- Lower bearing of a spinning handlebar stem, and the part meant to wear.
- Datum: the socket's floor, z = 0, on the stem's axis.
- Stem: aluminium tube, 31.75 mm outside, 28.35 mm inside, sawn end at z = 3.
- Socket: glass-filled nylon, 38.2 mm across at z = 1, widening 0.6° a side up to z = 11; flat floor. The moulded fits scatter by 0.37 mm in all.
- Cross pin: 10 mm, through the stem, underside at z = 12.9, with an M5 thread facing down on the axis. Its ends sweep the space above z = 12.9 outside the stem.
- Side load: 3 kN at peak. Down: 400 N.
- It must stay on the stem when the handlebar is pulled up, and be replaceable.
- Silicone grease, lint. One per scooter, 30,000 a year.

Acetal slides well on nylon and keeps the sawn aluminium edge off the socket, so I mould a cup that goes over the tube's end. Its outside is 37.75 mm and 12 mm high, with the socket's own 0.6° taper. It meets the socket's wall from z = 1 to z = 11, so the side load gives 3,000 / (37.75 × 10) = 8 MPa.

The cup's bore is 0.08 mm under the tube. Pressed on, the cup grows a little and leaves about 0.38 mm of play, just over the scatter.

The press fit alone isn't trusted. An M5 screw passes up through a central post into the pin. The post ends 0.1 mm short of the pin, so the screw first pulls the cup's 3 mm floor tight against the tube, then draws the post up to the pin. A recess 4 mm deep keeps the screw's head off the socket's floor. A ring 2.2 mm thick stands inside the tube, just clear of its bore. The walls are about 2 to 3 mm thick, without undercuts, and the gate is at the rim, off the running face.

CAD program (CadQuery, mm):

```python
"""Foot plug. A cup over the stem's end, on its running face: the lower bearing and its wear part. The screw draws the post up to the pin."""

from math import radians, tan
import cadquery as cq

WALL = 3
DRAFT = 0.6
EDGE = 1
CORNER_R = 0.8
SCREW_CLEAR = 5.5
STEM_D = 31.75
STEM_WALL = 1.7
STEM_FOOT = 13.5
STEM_BORE = STEM_D - 2 * STEM_WALL
PIN_D = 10
PIN_HOLE = 10.2
PIN_HOLE_Z = 28.5
PIN_Z = PIN_HOLE_Z - (PIN_HOLE - PIN_D) / 2  # the foot screw draws it down in its holes
SOCKET_Z, JOURNAL_R = STEM_FOOT - WALL, STEM_D / 2 + WALL
PLUG_H, PLUG_WALL, PLUG_SQUEEZE, PLUG_DRAW, HEAD_ROOM_D, HEAD_ROOM_H = 12, 2.2, 0.08, 0.1, 11, 4
SHANK_PLAY = 0.25
SHANK_R = (STEM_BORE - SHANK_PLAY) / 2


def lean(height, angle=DRAFT):
    """How far a drafted wall leans over its height."""
    return height * tan(radians(angle))


post_r, step_r, step = SCREW_CLEAR / 2 + PLUG_WALL, HEAD_ROOM_D / 2 + PLUG_WALL, HEAD_ROOM_H + PLUG_WALL
cup_r, ring_r, post_h = (STEM_D - PLUG_SQUEEZE) / 2, SHANK_R - PLUG_WALL, PIN_Z - PIN_D / 2 - PLUG_DRAW - SOCKET_Z

section = [
    (HEAD_ROOM_D / 2 + lean(HEAD_ROOM_H), 0), (JOURNAL_R - EDGE, 0), (JOURNAL_R, EDGE), (JOURNAL_R + lean(PLUG_H - EDGE), PLUG_H),
    (cup_r + EDGE, PLUG_H), (cup_r, PLUG_H - EDGE), (cup_r, WALL),
    (SHANK_R, WALL), (SHANK_R - lean(step), PLUG_H - WALL), (ring_r, PLUG_H - WALL), (ring_r - lean(step), WALL),
    (step_r + lean(step), WALL), (step_r, step), (post_r + lean(post_h), step), (post_r, post_h),
    (SCREW_CLEAR / 2 + lean(post_h), post_h), (SCREW_CLEAR / 2, HEAD_ROOM_H), (HEAD_ROOM_D / 2, HEAD_ROOM_H),
]
plug = (
    cq.Workplane("XZ")
    .polyline(section)
    .close()
    .revolve(360, (0, 0, 0), (0, 1, 0))
    .edges("%CIRCLE")
    .filter(lambda e: e.radius() < ring_r and min(abs(e.Center().z - z) for z in (WALL, step)) < 0.01)
    .fillet(CORNER_R)
)

result = plug
```
